Needed: the liquid tank of a crop-spraying drone, 3,000 a year. It holds 16 litres of pesticide or fertiliser solution. Datum: the ground under the machine's centre, nose toward −y.

1. Above: a carrier with its underside at z 248. Four M5 screws come down at (±130, ±55).
2. Below: two 20 mm rails along y, at x ±138 with their axes at z 131, bear the full 16 kg.
3. Legs, 25 mm across, stand at (±130, ±130) down to z 232, then lean outward, away from the tank.
4. Behind: screw heads at y 148.
5. Stay 40 mm above the ground.
6. Two filler necks with 88 mm spigots on top at (±215, 0).
7. A level gauge on top at (0, −92) and an outlet facing rearward at z 73, each in a welded boss with a 26 mm shank. Inside, a 10 mm dip tube leads from the outlet to the middle of the tank, its mouth at z 58.
8. The liquid should run to the outlet and stay near the machine's middle.

Sixteen litres must fit between legs, carrier and ground, so the tank lies across the machine: 626 mm wide, 316 mm deep in the middle and narrower where it passes between the legs. By estimate it holds 17 litres to the brim. Beside the two front legs its flanks are drawn in by 3 mm, which costs less than 0.1 litre, and clear them by about 3 mm near z 228. Without this the gap would be 0.7 mm, while a rotational moulding may vary by 1%, here over 1 mm: it could jam or chafe.

HDPE resists the chemicals and can be welded to bosses and necks. Rotational moulding makes the closed hollow in one piece, with a much cheaper tool than blow moulding at 3,000 a year. The wall is 2.5 mm.

The floor falls from both wings to a keel 50 mm wide, whose bottom is at z 50. The outlet sits in its rear face, so no fitting hangs lower; its dip tube draws from the keel, whose inner floor lies 20 mm below the outlet's axis. Two grooves seat the tank on its rails; the price is a small puddle outboard of each, which needs tilting to empty.

The top is flat at z 247, 1 mm under the carrier. The tank is moulded shut; then the fillers are routed open, and the ports and 7 mm holes for M5 rivet nuts are drilled.

The model, in build123d:

```python
"""Tank."""

import functools
import math
from bisect import bisect
from itertools import accumulate
from build123d import *

DRAFT = 1
LEG_XY = 130
LEG_D = 25
LEG_KNEE_Z = 232
LEG_LEAN = 24
LEG_HEADING = 60
RAIL_D = 20
RAIL_WALL = 1.5
RAIL_Z = 134
TANK_SCREWS = (130, 55)
TANK_MID, TANK_TOP, TANK_FLOOR, TANK_WALL = 205, 247, 60, 2.5
TANK_ROWS = [(0, -176, 140, 50), (45, -173, 140, 64), (88, -160, 134, 90), (132, -116, 119, 124), (185, -112, 112, 142), (245, -104, 104, 151), (315, -78, 78, 164)]  # at x 132 the front is drawn in to clear the legs
TANK_CROWN, TANK_FULL, TANK_END, TANK_L = 254, (4, 3.6), 42, 626
NECK_X = 215
NECK_HOLE = 88
KEEL_W, KEEL_Y, KEEL_Z = 50, (-90, 128), 50  # the sump; it ends behind in the outlet's face
OUTLET_Z = 73
GAUGE_Y = -92
TANK_PORT = 26
RIVET_NUT_D = 7
sin, cos, tan = (lambda a, f=f: f(math.radians(a)) for f in (math.sin, math.cos, math.tan))
Y = Vector(0, 1, 0)
Z = Vector(0, 0, 1)
CUT, KEEP = Mode.SUBTRACT, Mode.INTERSECT
KNEE = Vector(LEG_XY, LEG_XY, LEG_KNEE_Z)
LEG_WAY = Vector(sin(LEG_LEAN) * cos(LEG_HEADING), sin(LEG_LEAN) * sin(LEG_HEADING), -cos(LEG_LEAN))
LEG_OUT = Y.cross(-LEG_WAY).normalized()  # square to the leg and to the rails


def on_leg(z):
    return KNEE + LEG_WAY * ((z - KNEE.Z) / LEG_WAY.Z)


def corners(x, y):
    return [(x, y), (-x, y), (-x, -y), (x, -y)]


def both_sides(points):
    return [*points, *((-p[0], *p[1:]) for p in reversed(points))]


RAIL_AT = on_leg(RAIL_Z) - LEG_OUT * (LEG_D / 2 + RAIL_WALL)
OUTLET_FACE = Pos(0, KEEL_Y[1] - (RAIL_Z - OUTLET_Z) * tan(DRAFT), OUTLET_Z) * Rot(-90 - DRAFT, 0, 0) * Rot(0, 0, 180)  # z looks back, y up


def outline(points, inset=0):
    """A polygon; a third number rounds that corner."""
    if sum(a[0] * b[1] - a[1] * b[0] for a, b in zip(points, [*points[1:], points[0]])) < 0:
        points = points[::-1]
    with BuildSketch() as sketch:
        Polygon(*(p[:2] for p in points), align=None)
        for x, y, *r in points:
            if r and r[0]:
                fillet(sketch.vertices().sort_by_distance((x, y, 0))[0], r[0])
        if inset:
            offset(amount=-inset, kind=Kind.INTERSECTION)
    return sketch.sketch


def pad(length, width, r, x=0, y=0):
    with BuildSketch() as sketch:
        with Locations((x, y)):
            RectangleRounded(length, width, r) if r else Rectangle(length, width)
    return sketch.sketch


def discs(d, places=((0, 0),)):
    with BuildSketch() as sketch:
        with Locations(*places):
            Circle(d / 2)
    return sketch.sketch


def rise(sketch, z0, z1, draft=0, mode=Mode.ADD, edge=0):
    """Extrudes from height z0 to z1, up or down, narrowing by the draft; edge rounds the far end."""
    with BuildPart() as feature:
        extrude(sketch, abs(z1 - z0), dir=Z, taper=draft)
        if edge:
            fillet(feature.faces().sort_by(Axis.Z)[-1].edges(), edge)
    add(Pos(0, 0, z0) * (feature.part if z1 > z0 else feature.part.mirror(Plane.XY)), mode=mode)


def across(sketch, plane, width, mode=Mode.ADD):
    """Extrudes a sketch evenly to both sides of a plane."""
    with BuildPart() as feature:
        extrude(plane.offset(-width / 2) * sketch, width, dir=plane.z_dir)
    add(feature.part, mode=mode)


def section(x, y0, y1, z0, z1, n, mid, slope, side):
    """The outline across x: y0 to y1 wide at height mid, z0 to z1 high, as full as n (above, below)."""
    y, half, edges = (y0 + y1) / 2, (y1 - y0) / 2, []
    for high, power in zip((z1 - mid, z0 - mid), n):
        lean = min(slope * abs(high), 0.6 * half)
        turns = [k * math.pi / 400 for k in range(401)]
        lift = [abs(math.sin(t)) ** (2 / power) if 0 < k < 400 else 0 for k, t in enumerate(turns)]
        fine = [Vector(x, y + (half - lean * r) * math.copysign(abs(math.cos(t)) ** (2 / power), math.cos(t)), mid + high * r) for t, r in zip(turns, lift)]
        run = [0, *accumulate((b - a).length for a, b in zip(fine, fine[1:]))]
        spots = [(bisect(run, s := run[-1] * k / 12) - 1, s) for k in range(1, 12)]
        points = [fine[0], *(fine[i] + (fine[i + 1] - fine[i]) * ((s - run[i]) / (run[i + 1] - run[i])) for i, s in spots), fine[-1]]
        ways = [Vector(0, -lean, way * high).normalized() * (run[-1] / 12) for way in (1, -1)]
        edges.append(Edge.make_spline(points, ways, parameters=list(range(13)), scale=False))
    return Wire([edges[side < 0], Edge.make_line((x, y0, mid), (x, y1, mid))] if side else edges)


def domed(row, depth):
    """Rows that close an end over depth."""
    x, y0, y1, z0, z1, n, mid = row
    y = (y0 + y1) / 2
    return [(x + depth * (1 - math.sqrt(1 - f * f)), y + (y0 - y) * f, y + (y1 - y) * f, mid + (z0 - mid) * f, mid + (z1 - mid) * f, n, mid)
            for f in (0.12, 0.2, 0.3, 0.4, 0.5, 0.6, 0.7, 0.8, 0.87, 0.93, 0.97, 0.99, 1)]


def even(rows, count=None):
    """Rows at even steps, on curves that pass through the given ones and never overshoot them."""
    flat = [(*r[:5], *(r[5] if isinstance(r[5], tuple) else (r[5], r[5])), r[6]) for r in rows]
    steps = [math.hypot(b[0] - a[0], max(abs(v - u) for u, v in zip(a[1:5], b[1:5]))) for a, b in zip(flat, flat[1:])]
    rates = [[(v - u) / h for u, v in zip(a, b)] for a, b, h in zip(flat, flat[1:], steps)]
    slopes = [rates[0], *([2 * p * q / (p + q) if p * q > 0 else 0 for p, q in zip(a, b)] for a, b in zip(rates, rates[1:])), rates[-1]]
    out, count = [], count or min(max(round(sum(steps) / 12), 20), 60)
    for i in range(count):
        s, k = i * sum(steps) / (count - 1), 0
        while k < len(steps) - 1 and s > steps[k]:
            s, k = s - steps[k], k + 1
        t, h = s / steps[k], steps[k]
        r = [(1 + 2 * t) * (1 - t) ** 2 * a + t * (1 - t) ** 2 * h * p + t * t * (3 - 2 * t) * b + t * t * (t - 1) * h * q for a, b, p, q in zip(flat[k], flat[k + 1], slopes[k], slopes[k + 1])]
        out.append((*r[:5], (r[5], r[6]), r[7]))
    return out


def inset_rows(rows, wall):
    """The rows of the room that a ball of radius wall leaves as it rolls along the outside."""
    fine, x0, x1, out = even(rows, 1200), rows[0][0], rows[-1][0], []
    for row in even(rows):
        x = row[0] + wall * (x0 + x1 - 2 * row[0]) / (x1 - x0)
        near = [(r, math.sqrt(wall**2 - (r[0] - x) ** 2)) for r in fine if abs(r[0] - x) < wall]
        out.append((x, *(s * min(s * r[i] - deep for r, deep in near) for i, s in ((1, -1), (2, 1), (3, -1), (4, 1))), *row[5:]))
    return out


def hull(rows, start, end, wall=0.0, side=0, draft=1.5):
    """A smooth solid along x with domes of depth start and end; with wall, the room inside it; with side 1, the half above the parting."""
    rows = [*domed(rows[0], start), *rows[1:-1], *domed(rows[-1], -end)[::-1]]
    rows = inset_rows(rows, wall) if wall else even(rows)
    rows = [(*r[:6], r[6] - side * bool(wall)) for r in rows]
    near = [(rows[max(k - 1, 0)], rows[min(k + 1, len(rows) - 1)]) for k in range(len(rows))]
    steep = [min(math.hypot(1, max(abs(b[1] - a[1]), abs(b[2] - a[2])) / (b[0] - a[0])), 4) for a, b in near]
    return Solid.make_loft([section(*r, tan(draft) * s, side) for r, s in zip(rows, steep)])


@functools.cache
def tank_form(wall=0.0):
    """The tank's outside, or with wall the room in it."""
    half = [(x, y0, y1, z0, TANK_CROWN, TANK_FULL, TANK_MID) for x, y0, y1, z0 in TANK_ROWS]
    rows = [(-r[0], *r[1:]) for r in half[:0:-1]] + half
    r, top = RAIL_D / 2 + wall, TANK_TOP - wall
    with BuildPart() as form:
        add(hull(rows, TANK_END, TANK_END, wall))
        rise(pad(TANK_L - 2 * wall + 4.6, 400, 0), TANK_FLOOR + wall, top, DRAFT, KEEP)
        rise(pad(KEEL_W - 2 * wall, KEEL_Y[1] - KEEL_Y[0] - 2 * wall, 6 - wall, 0, sum(KEEL_Y) / 2), RAIL_Z, KEEL_Z + wall, DRAFT, edge=5 - wall)
        for s in (1, -1):
            apex = RAIL_AT.Z + r / sin(40)
            across(outline([(s * RAIL_AT.X - 60 * tan(40), apex - 60), (s * RAIL_AT.X + 60 * tan(40), apex - 60), (s * RAIL_AT.X, apex, r)]), Plane.XZ, 400, CUT)
    return form.part


TANK_HOLES = [*((x, y, NECK_HOLE) for x, y in both_sides([(NECK_X, 0)])), (0, GAUGE_Y, TANK_PORT), *((x, y, RIVET_NUT_D) for x, y in corners(*TANK_SCREWS))]


@functools.cache
def make_tank():
    with BuildPart() as part:
        add(tank_form())
        add(tank_form(TANK_WALL), mode=CUT)
        for x, y, d in TANK_HOLES:
            rise(discs(d, [(x, y)]), TANK_TOP + 1, TANK_TOP - 8, mode=CUT)
        with Locations(OUTLET_FACE):
            rise(discs(TANK_PORT), 1, -8, mode=CUT)
    return part.part


result = make_tank()
```
